The right control flap of a flying wing is glued up from two halves; this is the lower one. Take the hinge axis at the flap's inboard end as datum, with u aft, s outboard and depth downwards, in mm.

The upper half fills depth 0 to 7, and its outline has corners u/s 0.8/0, 63/28, 63/468 and 0.8/468. Its front edge slopes back by 30°, from u 0.8 at the top to u 4.8 at depth 7. The flap must end level with the wing's underside, at depth 14. The wing's rear edge is square and stands at u -0.8. The flap has to swing 30° down and 37° up.

A control horn's tab, 2 mm thick, comes through the upper half at s 158, from u 14 to 34, down to depth 13. Two 3 mm pins at u 16, s 40 and 440, line up the halves for gluing. The air's moment about the hinge reaches 0.28 N·m. Please plan for 20 a year.

Swinging down is the hard part. With a square front edge 0.8 mm behind the axis, the lower corner would meet the wing after about 6.5°. I therefore bevel the front by 30°: it starts 4.8 mm behind the axis at the glue line and 8.9 mm behind it at the underside. At 30° down, about 1.5 mm stays free, enough for hinge tape.

The piece is 7 mm extruded polystyrene, which keeps the flap light on its hinge. The rest of the outline follows the upper half.

The horn's slot is 2.2 mm wide and goes right through. The tab needs only 6 mm of it, but a through slot lets surplus glue out. The pin holes go through as well, so bevel, slot, holes and outline are all routed from below in one set-up.

The model, in FreeCAD:

```python
"""Right elevon bottom: x is u and y is s; z runs up from the underside, so z = 0 is depth 14."""

from math import radians, tan

import FreeCAD as App
import Part
from FreeCAD import Vector

RIGHT = 1
ELEVON_CHORD, ELEVON_L, ELEVON_RAKE = 63, 468, 24
ELEVON_SHEET = 7
HINGE_GAP = 1.6
BEVEL = 30  # under the elevon's front edge
JIG_D, JIG_U, JIG_S = 3, 16, (40, 440)  # the two sheets are glued on pins; the hinge tapes cover the holes
ROD_S = 158
HORN_TAB = (14, 34)
HORN_SLOT = 2.2


def outline(points):
    """A polygon's face."""
    return Part.Face(Part.makePolygon(points + points[:1]))


def elevon_plan(side, front):
    """In the hinge's frame, from u = front to the trailing edge."""
    rake = tan(radians(ELEVON_RAKE))
    return outline([Vector(u, side * s, 0) for u, s in ((front, front * rake), (ELEVON_CHORD, ELEVON_CHORD * rake), (ELEVON_CHORD, ELEVON_L), (front, ELEVON_L))])


def bevel_u(depth):
    return HINGE_GAP / 2 + depth * tan(radians(BEVEL))


depth = ELEVON_SHEET

sheet = elevon_plan(RIGHT, 0).extrude(Vector(0, 0, ELEVON_SHEET))

bevel = outline([
    Vector(x, 2 * ELEVON_L, z)
    for x, z in ((-1, 0), (bevel_u(depth + ELEVON_SHEET), 0), (bevel_u(depth), ELEVON_SHEET), (-1, ELEVON_SHEET))
]).extrude(Vector(0, -4 * ELEVON_L, 0))
sheet = sheet.cut(bevel)

r = HORN_SLOT / 2
u0, u1 = HORN_TAB
slot = Part.Wire([
    Part.LineSegment(Vector(u0, ROD_S - r, 0), Vector(u1, ROD_S - r, 0)).toShape(),
    Part.Arc(Vector(u1, ROD_S - r, 0), Vector(u1 + r, ROD_S, 0), Vector(u1, ROD_S + r, 0)).toShape(),
    Part.LineSegment(Vector(u1, ROD_S + r, 0), Vector(u0, ROD_S + r, 0)).toShape(),
    Part.Arc(Vector(u0, ROD_S + r, 0), Vector(u0 - r, ROD_S, 0), Vector(u0, ROD_S - r, 0)).toShape(),
])
sheet = sheet.cut(Part.Face(slot).extrude(Vector(0, 0, ELEVON_SHEET)))
for s in JIG_S:
    sheet = sheet.cut(Part.makeCylinder(JIG_D / 2, ELEVON_SHEET, Vector(JIG_U, s, 0)))

result = sheet.removeSplitter()
Part.show(result)
```
